- Job: carries a drive wheel of a site cart on its gear motor's shaft.
- Datum: the shaft's shoulder, 25 mm in diameter. From it a 20 mm seat runs 45 mm outward, followed by an M16 thread for a nut with a 30 mm washer.
- Key: 6 × 6 × 32 mm, its middle 23 mm from the shoulder.
- Rim: two 2 mm discs with a 36 mm centre hole and four 9 mm holes on a 70 mm circle. Their inboard face lies 42 mm from the shoulder.
- Behind the discs, M6 lock nuts stand on a 112 mm circle.
- Loads: 70 N·m peak torque either way, up to 1,450 N of wheel load, and kerb shocks.
- The wheel comes off for tyre repair while the hub stays on.
- Wet, muddy sites.
- 100 a year.

The hub has to centre the rim, pass 70 N·m and stay clamped when the wheel is off. I turn it from C45 and zinc plate it.

A 36 mm boss runs from the shaft's shoulder to a flange 90 mm across and 10 mm thick, whose face meets the discs at 42 mm. The flange stays inside the M6 nuts, which begin about 50 mm from the axis. A 35.9 mm spigot, 5 mm long, centres both discs. It ends at 47 mm, 2 mm past the shaft's seat, so the nut clamps the hub and not the shaft's step.

The keyway is broached through the 20 mm bore. At 70 N·m the key pushes with 7 kN on about 65 mm², or 108 MPa, which C45 bears. Four M8 threads go right through the flange, drilled and tapped in a jig, so the wheel comes off with four bolts from outside.

The part in FreeCAD (millimetres):

```python
"""Wheel hub. z runs outward along the shaft from the gear motor's mounting face; the shaft's shoulder lies at z = 55."""

import FreeCAD as App
import Part
from FreeCAD import Vector

LEAD_IN = 0.5
KEYS = {6: (3.5, 2.8)}  # DIN 6885: width, then depth in shaft and hub
TUBE = 30
MOTOR_PLATE_T = 8
FRAME_X = 220
FRAME_IN = FRAME_X - TUBE / 2
WHEEL_X = 296
RIM_T = 2
WHEEL_PCD = 70
CASE_X = FRAME_IN - MOTOR_PLATE_T
DISC_Z = WHEEL_X - CASE_X - RIM_T
HUB = [(36, 55, DISC_Z - 10), (90, DISC_Z - 10, DISC_Z), (35.9, DISC_Z, 102)]


def stepped(steps, bore=False):
    """(radius, z) outline of steps (diameter, from, to, chamfer if larger), with a lead-in on each outer corner and a ramp onto each seat."""
    points, sign = [], -1 if bore else 1
    for k, (d, z0, z1, *chamfer) in enumerate(steps):
        lead = chamfer[0] if chamfer else LEAD_IN
        for z, inward, neighbour in ((z0, 1, k - 1), (z1, -1, k + 1)):
            rise = sign * (d - steps[neighbour][0]) if 0 <= neighbour < len(steps) else d
            if rise > 3 * LEAD_IN:
                points += [(d / 2 - sign * lead, z), (d / 2, z + inward * lead)][::inward]
            else:
                points += [(d / 2, z + inward * LEAD_IN * (-0.1 < rise < 0))]
    return list(dict.fromkeys((round(r, 4), round(z, 4)) for r, z in points))


def turned(steps, bores=None):
    """Half section of a turned piece, ready to revolve about z."""
    inside = stepped(bores, bore=True)[::-1] if bores else [(0, steps[-1][2]), (0, steps[0][1])]
    return half_section(stepped(steps) + inside)


def half_section(points):
    return Part.Face(Part.makePolygon([Vector(r, 0, z) for r, z in points + points[:1]]))


def through(d, steps):
    """One bore along the whole of these steps."""
    return [(d, steps[0][1], steps[-1][2])]


def hub_keyway(d, width, length):
    return Part.makeBox(d / 2 + KEYS[width][1], width, length, Vector(0, -width / 2, 0))


hub = turned(HUB, through(20, HUB)).revolve(Vector(0, 0, 0), Vector(0, 0, 1), 360)
hub = hub.cut(hub_keyway(20, 6, HUB[-1][2]))
bolt_hole = Part.makeCylinder(4, DISC_Z, Vector(WHEEL_PCD / 2, 0, 0))
for angle in (45, 135, 225, 315):
    hub = hub.cut(bolt_hole.rotated(Vector(0, 0, 0), Vector(0, 0, 1), angle))

result = hub
Part.show(result)
```
